Behind the machine, a tilting carrier holds a turning fruit bin. Two parallel beams join its pivot to the plate under the turntable; design one, 80 needed a year.

Measure from the pivot axis, rearward and up. A fixed hanger, rounded to 30 about the pivot, stands in line with the beam, which must pass it through 12.5° of downward tilt. A 9.5 thick side plate from the pivot lies against the beam's inner face as far as 300. The turntable plate rests on top at height 50.8 and begins at 680; the beam should support at least its first 60. Another plate stiffens the outer face from 560 rearward.

Bin, fruit and turntable weigh 5.3 kN, centred at 1,025 and shared by both beams. The ground is 220 below the axis; leave 150 free when level.

Bending governs, and it peaks where the inner side plate ends, at 300: 5.3 kN × 0.725 m / 2 = 1.9 kN m in each beam. A stock S355 tube, 50.8 × 101.6 × 4, stood on edge has a section modulus of about 28.5 cm³ with its rounded corners, so the stress is 67 MPa. That leaves room for jolts on rough ground.

Centred on the pivot's height, the tube brings its top exactly to the turntable plate at 50.8 and leaves 169 to the ground. Its flat sides take the two side plates with plain fillet welds.

It starts 45 behind the axis. As the carrier tilts, the front face stays 15 clear of the hanger's round end. It ends at 760, so 80 lies under the turntable plate. The piece is therefore 715 long, with two square saw cuts and no holes.

The model, in build123d:

```python
"""Carrier beam. X runs rearward from its front face, 45 behind the pivot axis; Z is up from the axis's height."""

from build123d import *

TUBE_2X4 = (50.8, 101.6, 4)
CARRIER_FRONT = 45
CARRIER_REAR = 760


def box_tube(section, length):
    """Rectangular tube along X from the origin."""
    width, height, wall = section
    with BuildSketch(Plane.YZ) as sketch:
        RectangleRounded(width, height, 1.5 * wall)
        RectangleRounded(width - 2 * wall, height - 2 * wall, 0.5 * wall, mode=Mode.SUBTRACT)
    extrude(sketch.sketch, length)


section = TUBE_2X4
length = CARRIER_REAR - CARRIER_FRONT

with BuildPart() as tube:
    box_tube(section, length)

result = tube.part
```
